Four prosthetic fingers hang on one slide, and they must close round odd shapes. This bar shares the pull between two pairs of them.

Its pivot is a 4 mm steel dowel, the datum. The lines come down from the wrist as two loops of 0.8 mm braid, ring and little finger 9 mm to one side, index and middle finger 7.5 mm to the other. The two strands of each loop arrive 3.4 mm in front of and behind the middle plane.

The bar swings in a window of the slide, 6.8 mm wide and 12 mm long along the bar. The window's roof and floor stop a bar 10 mm high at 22° each way. Outside the window there is room to 12.8 mm on the ring finger's side and 12.6 mm on the other.

At the hardest the slide pulls with 400 N. The loops slide in the bar whenever one finger of a pair stops early.

The unequal arms give index and middle finger 9 / 16.5 = 55 per cent of the pull, and 22° of swing lets one pair lead by 16.5 × sin 22° = 6 mm.

The bar is 10 mm high to suit the stops, 6 mm thick and 22.9 mm long. At the dowel, 218 N on 7.5 mm makes 1,640 N mm. The section there, less its 4.3 mm hole, has a modulus of 92 mm³, so the stress is 18 MPa with the bar level. On a stop one pair takes all 400 N, and the window's edges then bear part of it; that case has to be tested.

Because the loops slide under load, the eyes matter most. They are 2.4 mm wide and rounded to 1.2 mm on both faces, so the braid turns on a curve and never on an edge. They lie 1 mm below the pivot's line, which leaves 4.8 mm of material on the side that the lines pull against.

The eyes also settle the material. On a stop each strand pulls with 200 N. On a 1.2 mm round and 0.8 mm of width that presses with 200 / (1.2 × 0.8) = 208 MPa, four times the 50 MPa or so at which PETG yields, so the braid would cut into a printed bar as it slides across the layers' steps. The bar is therefore milled from aluminium 6082-T6, which yields at about 250 MPa. The rounds of the eyes are polished, and the outer edges deburred, because the strands run close past them. It weighs 3.2 g, against 1.5 g in PETG.

The part in CadQuery (millimetres):

```python
"""Whippletree, milled from aluminium 6082-T6: polish the rounds of the eyes, deburr the outer edges."""

import cadquery as cq

PIN_LEAD_IN = 0.3
DOWEL = (4, 14)
DOWEL_PLAY = 0.3
WHIPPLE_W = 10
WHIPPLE_T = 6
WHIPPLE_END = 3.2
WHIPPLE_ARMS = (-9, 7.5)  # ring and little finger; index and middle finger, which lead because they oppose the thumb
EYE_D, EYE_DROP, EYE_ROUND = 2.4, 1, 1.2

# Shares the pull between the two pairs of fingers; the loop of each pair runs through a rounded eye
tree = (
    cq.Workplane("XY", origin=(sum(WHIPPLE_ARMS) / 2, 0, 0))
    .box(WHIPPLE_ARMS[1] - WHIPPLE_ARMS[0] + 2 * WHIPPLE_END, WHIPPLE_W, WHIPPLE_T)
    .edges("|Z")
    .fillet(WHIPPLE_END)
)
tree = (
    tree.faces(">Z")
    .workplane(origin=(0, 0, 0))
    .hole(DOWEL[0] + DOWEL_PLAY)
    .edges("%CIRCLE")
    .edges(cq.selectors.RadiusNthSelector(0))
    .chamfer(PIN_LEAD_IN)
)
tree = (
    tree.faces(">Z")
    .workplane(origin=(0, 0, 0))
    .pushPoints([(x, -EYE_DROP) for x in WHIPPLE_ARMS])
    .hole(EYE_D)
    .edges("%CIRCLE")
    .edges(cq.selectors.RadiusNthSelector(0))
    .fillet(EYE_ROUND)
)

result = tree
```
